- A servo bracket is held on a 25 mm tube by two split plastic clamps. This part closes them on the side away from the bracket and ties them together.
- Datum: the point midway between the clamps, with x along the tube.
- Four M3 screws pass through at x ±19 and y ±17.5. Their nuts, 5.5 mm across flats, bear on this part's outer face.
- The clamps' flat seats lie 16 mm from the tube's axis; each clamp is 12 mm wide along the tube.
- Each screw pulls up to 1.3 kN. The servo's pinion pushes on the bracket with 133 N at stall.
- It flies, so it should be light. Dry outdoor use, 200 a year.

Two clamps that are joined on one side only can each rock on the tube. A flat frame across their other seats makes them work as a pair, and spreads the nuts' pressure over the hollow plastic posts.

I rout it from 2 mm phenolic laminate, 50 × 45 mm with 4 mm corners. A 26 × 25 mm window leaves a 12 mm bar over each clamp, as wide as the clamp itself, and 10 mm rails between them. The material removed from the middle would carry little.

The nut's face, less the 3.4 mm hole, is about 17 mm². At 1.3 kN that is 76 MPa through the thickness, which the laminate bears without washers.

CAD program (build123d, mm):

```python
"""Pan servo strap. The brief's datum lies at x = 108, y = 0, on the tube's axis at z = 18; the nuts bear on the face at z = 0."""

import math
from build123d import *

SIDES = (-1, 1)
TUBE_D = 25
PLATE = 2
M3_CLEAR = 3.4
CLAMP_BOLT = 17.5
CLAMP_W = 12
PAN_SERVO_CLAMPS = (89, 127)
ARM_HALF = 22.5


def polar(radius, angle):
    return radius * math.cos(math.radians(angle)), radius * math.sin(math.radians(angle))


def turned(x, y, angle):
    c, s = polar(1, angle)
    return x * c - y * s, x * s + y * c


def drill(points, diameter):
    with Locations(*points):
        Hole(diameter / 2)


def clamp_bolts(stations, headings=(0,)):
    return [turned(x, s * CLAMP_BOLT, a) for a in headings for x in stations for s in SIDES]


first, last = PAN_SERVO_CLAMPS
with BuildPart() as part:
    with BuildSketch():
        with Locations(((first + last) / 2, 0)):
            RectangleRounded(last - first + CLAMP_W, 2 * ARM_HALF, 4)
            RectangleRounded(last - first - CLAMP_W, TUBE_D, 4, mode=Mode.SUBTRACT)
    extrude(amount=PLATE)
    drill(clamp_bolts(PAN_SERVO_CLAMPS), M3_CLEAR)

result = part.part
```
